- Welding piece for a drone's tubular landing gear: other members are welded to it, so that the main tube through it stays unwelded and can be replaced.
- Main tube: 20 mm outside, powder-coated.
- Welded on at mid-length (the datum): in four places a 24 mm leg cup, in four others two 16 mm braces at right angles. One part must serve both.
- An M4 cross bolt, the standard for this gear, pins it to the tube. Its head is 7.6 mm across, and it may lie in line with a brace.
- Loads: hard landings at 49 kg.
- Eight an aircraft, 1,600 a year.

6061 welds readily and matches the tubes. The part is a plain ring, 24 mm outside, 20.4 mm inside and 50 mm long, turned from tube. The 0.4 mm of clearance lets it slide over a coated tube, and the 1.8 mm wall gives the weld metal to bite on.

Its length follows from what it carries. The leg cup takes the middle 24 mm, and the bolt must stand clear of the welds. At 18 mm from the middle, the bolt's head is 6 mm from a 16 mm brace, and 7 mm remain from the hole's centre to the sleeve's end.

The 4.5 mm hole is drilled in a jig after welding, since the heat would pull an earlier hole out of line.

CAD program (FreeCAD, mm):

```python
"""Sleeve. Round a skid, or round a leg where the braces meet it."""

import FreeCAD as App
import Part
from FreeCAD import Vector

CLEAR = {3: 3.4, 4: 4.5, 6: 6.6}
LEG_D = 20
FITTING_D = 24
FITTING_BORE = 20.4
SLEEVE_L = 50
SLEEVE_BOLT = 18
ALONG_X = Vector(1, 0, 0)


def ring(outside, inside, length, edge=0.0):
    part = Part.makeCylinder(outside / 2, length)
    part = part.cut(Part.makeCylinder(inside / 2, length))
    if edge:
        circles = [e for e in part.Edges if isinstance(e.Curve, Part.Circle)]
        part = part.makeChamfer(edge, circles)
    return part


SLEEVE = (FITTING_D, FITTING_BORE, SLEEVE_L, 0.4)


def cross_hole(z, length=2 * LEG_D):
    start = Vector(-length / 2, 0, z)
    return Part.makeCylinder(CLEAR[4] / 2, length, start, ALONG_X)


part = ring(*SLEEVE).translated(Vector(0, 0, -SLEEVE_L / 2))
part = part.cut(cross_hole(SLEEVE_BOLT))

result = part
Part.show(result)
```
